Two of these beams span the ends of a pellet cooler's frame and hang its hopper. Take mid-span and the floor as datum. At 811.2 mm to each side the beam meets an end plate, 114 wide and 160 high, bolted to a stiff leg, so count the ends as built in. Two hopper straps lie flat on its top, 830.4 mm above the floor. Their M8 screws stand on the beam's centre line at 215 and 315 mm each side of mid-span. Hopper and frame outline leave 60 mm of width; below there is free access.

A plugged hopper puts 1.5 kN on each strap. One beam of the pair also holds the drive near mid-span, with 0.9 kN of weight and 3.5 kN sideways in a jam. We need 120 a year.

The load comes from above and from the side, so a square tube suits: 50.8 mm with a 4 mm wall, mild steel, sawn to 1,622 mm. It fits the 60 mm of width and gives the straps a flat seat.

With built-in ends, the hopper and the drive's weight make about 0.73 kNm at the end plates, and the jam 0.71 kNm the other way. With a section modulus of 10.3 cm3 that adds up to about 140 MPa, against a yield of 235.

A screw through both walls would squeeze the tube. So the top wall has 9 mm holes and the bottom wall 15 mm holes in line with them. An M8 cap screw goes up through the large hole and its head clamps the top wall only. Sawing and drilling are all it needs before it is welded to its plates and painted.

The part in CadQuery (millimetres):

```python
"""Cross member, about its middle, which is 805 mm above the floor. It lies along z, and +y points down."""

import cadquery as cq

PLATE = 9.53
LEG = 114.3
BEAM, BEAM_WALL, BEAM_R = 50.8, 4, 5
CLEAR = {4: 4.5, 5: 5.5, 6: 6.6, 8: 9, 10: 11, 12: 13.5, 16: 16.5}  # holes for metric bolts
HEAD_ROOM = {8: 15, 10: 18}  # lets a cap screw's head into a tube, so that it clamps one wall only
FRAME_Y = 935
LEG_IN_Y = FRAME_Y - LEG
BRACE_LENGTH = 2 * (LEG_IN_Y - PLATE)
STRAP_Y = 265
STRAP_BOLTS = (54, 100)


def tube(size, wall, r, length):
    """Square tube along z, about its middle."""
    bore = size - 2 * wall
    inner = cq.Workplane("XY").box(bore, bore, length).edges("|Z").fillet(r - wall)
    return cq.Workplane("XY").box(size, size, length).edges("|Z").fillet(r).cut(inner)


CROSS_HOLES = [s * STRAP_Y + e * STRAP_BOLTS[1] / 2 for s in (-1, 1) for e in (-1, 1)]

result = (
    tube(BEAM, BEAM_WALL, BEAM_R, BRACE_LENGTH)
    .copyWorkplane(cq.Workplane("ZX", origin=(0, BEAM / 2, 0)))
    .pushPoints([(z, 0) for z in CROSS_HOLES])
    .cboreHole(CLEAR[8], HEAD_ROOM[8], BEAM_WALL + 1)
)
```
